Please design the corner of a robot's forearm: it leaves the elbow joint along the joint's axis and turns square into the forearm tube. Datum is that axis, at the shoulder of the joint's spigot.

The spigot is 106.9 mm in diameter and 12.5 mm long. It has eight radial M4 threads halfway along, the first at 22.5°. A 1.5 mm rubber band covers the screws and should lie flush with the joint's 120 mm barrel.

The forearm tube is aluminium, 90 mm outside with a 4 mm wall. Its axis crosses the joint's axis at a right angle, 59 mm from the shoulder, and the tube begins 100 mm from the joint's axis. It is joined for good.

Three leads with plugs of 10 × 5 mm run through the corner. Peak torque at the joint is 204 N m. The arm is white and wiped with alcohol. Fifty arms a year, one corner each.

A hollow right-angle bend between two different diameters would take several welded pieces or a heavy milled block. A sand casting in A356 makes it in one, round one core. Fifty a year pay for a pattern, but not for a die. A356 also welds to the tube.

From the joint a barrel of 119 mm runs into a domed body of 90 mm, the tube's own diameter, so the outside continues smoothly. The dome's walls are 6 mm and the barrel's 8 mm. The hollow lets the leads turn the corner with their plugs on.

Only the ends are milled. The socket is 107 mm in bore and 13 mm deep, with eight countersunk M4 holes under a band seat of 117 mm. The plug at the other end is 81.7 mm across and enters the tube by 10 mm, to centre it for welding.

At the weld the tube's section takes 204,000 / 22,250 = 9 MPa, low even for softened metal.

The part in FreeCAD (millimetres):

```python
"""Elbow. z is the joint's axis, and the joint lies toward +z. The spigot's shoulder is at z = -3; the forearm runs along +x at z = -62."""

import math
import FreeCAD as App
import Part
from FreeCAD import Vector

CLEARANCE = {2: 2.4, 2.5: 2.9, 3: 3.4, 4: 4.5, 5: 5.5, 6: 6.6, 8: 9, 10: 11, 12: 13.5}
COUNTERSINK = 2.24  # ISO 10642 head, in diameters
LEAD_IN = 0.5
FOREARM_OFFSET = 62
FORE_TUBE_D = 90
LINK_WALL = 4
ELBOW_L = 100
FACE = -3  # in a joint's frame, z = 0 at the housing's output end: a face of the output collar
BAND_T = 1.5

RADIUS = 60
SPIGOT, SPIGOT_H = 53.5, 12.5
RADIAL_SCREW = (4, 12, 8)
REBATE = RADIUS - BAND_T


def corners(points):
    """Each corner of a closed outline: its place, the ways to its two neighbours, and its radius."""
    for before, (u, v, *size), after in zip(points[-1:] + points[:-1], points, points[1:] + points[:1]):
        here = Vector(u, 0, v)
        back = (Vector(before[0], 0, before[1]) - here).normalize()
        on = (Vector(after[0], 0, after[1]) - here).normalize()
        yield here, back, on, size[0] if size else 0


def outline(points):
    """A flat outline through (radius, z) or (radius, z, corner radius)."""
    arcs = []
    for here, back, on, radius in corners(points):
        if radius:
            half = back.getAngle(on) / 2
            reach = radius / math.tan(half)
            middle = here + (back + on).normalize() * (radius / math.sin(half) - radius)
            arcs.append((here + back * reach, middle, here + on * reach))
        else:
            arcs.append((here, None, here))
    edges = []
    for (start, middle, end), following in zip(arcs, arcs[1:] + arcs[:1]):
        if middle is not None:
            edges.append(Part.Arc(start, middle, end).toShape())
        edges.append(Part.LineSegment(end, following[0]).toShape())
    return Part.Face(Part.Wire(edges))


def revolve(points):
    return outline(points).revolve(Vector(0, 0, 0), Vector(0, 0, 1), 360)


def circle(radius, count, z=0):
    first = 180 / count
    return [App.Placement(Vector(0, 0, 0), App.Rotation(Vector(0, 0, 1), first + 360 * k / count))
            * App.Placement(Vector(radius, 0, z), App.Rotation()) for k in range(count)]


def countersunk(places, thread, depth, above=0):
    r, head = CLEARANCE[thread] / 2, COUNTERSINK * thread / 2
    tool = revolve([(0, above), (0, -depth), (r, -depth), (r, r - head), (head + above, above)])
    return [tool.transformed(place.toMatrix()) for place in places]


def radial_spots():
    """Seats of the screws that tie a spigot into its socket, under the band."""
    outward = App.Placement(Vector(0, 0, 0), App.Rotation(Vector(0, 1, 0), 90))
    return [spot * outward for spot in circle(REBATE - 0.3, RADIAL_SCREW[2], FACE - SPIGOT_H / 2)]


def socket_outside():
    """The seat of the band, from its shoulder to the socket's face."""
    return [(RADIUS - 0.5, FACE - SPIGOT_H + 0.5), (REBATE, FACE - SPIGOT_H + 0.5), (REBATE, FACE)]


def socket_holes():
    return countersunk(radial_spots(), RADIAL_SCREW[0], REBATE - SPIGOT + 0.5, 0.6)


FOREARM = App.Placement(Vector(0, 0, -FOREARM_OFFSET), App.Rotation(Vector(0, 1, 0), 90))  # z runs along the forearm
ELBOW_WALL, ELBOW_DOME = 6, 37


def elbow_barrel(wall):
    """The neck that leaves the socket and runs into the forearm's dome."""
    r = RADIUS - 0.5 - wall
    return [(0, -FOREARM_OFFSET - 6 + wall), (r - 30, -FOREARM_OFFSET - 6 + wall), (r, -36 + wall / 2, 30 - wall), (r, FACE - SPIGOT_H - 0.5)]


def elbow_dome(wall, end):
    r = FORE_TUBE_D / 2 - wall
    return [(0, wall - ELBOW_DOME), (r, wall - ELBOW_DOME, r - 0.5), (r, end)]


plug = FORE_TUBE_D / 2 - LINK_WALL - 0.15
room, socket = FORE_TUBE_D / 2 - ELBOW_WALL, RADIUS - 0.5 - SPIGOT + 2

barrel = revolve([*elbow_barrel(0)[:-1], *socket_outside(), (0, FACE)])
forearm = revolve([*elbow_dome(0, ELBOW_L), (plug, ELBOW_L), (plug, ELBOW_L + 10), (0, ELBOW_L + 10)])
elbow = barrel.fuse(forearm.transformed(FOREARM.toMatrix())).removeSplitter()

barrel_room = revolve([*elbow_barrel(socket), (SPIGOT, FACE - SPIGOT_H - 0.5), (SPIGOT, FACE - LEAD_IN), (SPIGOT + LEAD_IN, FACE), (0, FACE)])
forearm_room = revolve([*elbow_dome(ELBOW_WALL, ELBOW_L - 20), (room - 3, ELBOW_L - 8), (room - 3, ELBOW_L + 10), (0, ELBOW_L + 10)])
elbow = elbow.cut(barrel_room).cut(forearm_room.transformed(FOREARM.toMatrix()))
for hole in socket_holes():
    elbow = elbow.cut(hole)

result = elbow.removeSplitter()
Part.show(result)
```
